Design the upper seat for a suspension spring. It is welded under a 5 mm steel plate and found by a 16.4 mm hole there; take the plate's underside as zero.

The coil spring is 52 mm outside, of 6 mm wire, and pushes up with as much as 1.0 kN. Its top coil sits 6 mm below zero, and it tilts a little as the arm swings. On the same axis a tube, 16 mm outside and 11 mm inside, stands against your part 26 mm below zero. Around the tube a rubber buffer, 30 mm across, bears on the same face at full bump. An M10 screw comes up through the tube, ends 1.5 mm below zero, and holds the arm when the vehicle is lifted. Four per vehicle, 160 a year.

All the neighbours share one axis, so the cap is turned complete from S355 bar, which also welds well.

A 16 mm spigot, 4 mm long, finds the plate's hole and stays below its top face. The flange is 54 mm across and 6 mm thick: it backs the whole end coil and leaves an edge for the weld. Below it a 38 mm pilot enters the spring, which is 40 mm inside, so there is 1 mm all round. The pilot is 20 mm long, which keeps the coil centred while the arm tilts it, and a 1 mm chamfer leads the spring on.

The pilot's end face, 26 mm down, is the stop for tube and buffer. The M10 thread runs right through. The screw therefore engages over 24.5 mm, and the tap has a free way out.

The model, in FreeCAD:

```python
"""Spring cap."""

import FreeCAD as App
import Part
from FreeCAD import Vector

SPRING_D = 52
SPRING_WIRE = 6
CAP_FLANGE = 6
CAP_L = 26
SLEEVE_D = 16


def turned(*points):
    """A round piece about the z axis, from the (diameter, z) points of half its section."""
    outline = [Vector(d / 2, 0, z) for d, z in points]
    section = Part.Face(Part.makePolygon(outline + outline[:1]))
    return section.revolve(Vector(0, 0, 0), Vector(0, 0, 1), 360)


def make_spring_cap():
    """Hangs under the base plate, whose underside is z = 0."""
    pilot = SPRING_D - 2 * SPRING_WIRE - 2
    return turned(
        (10, 4),
        (SLEEVE_D - 1, 4),
        (SLEEVE_D, 3.5),
        (SLEEVE_D, 0),
        (SPRING_D + 2, 0),
        (SPRING_D + 2, -CAP_FLANGE),
        (pilot, -CAP_FLANGE),
        (pilot, 1 - CAP_L),
        (pilot - 2, -CAP_L),
        (10, -CAP_L),
    )


result = make_spring_cap()
Part.show(result)
```
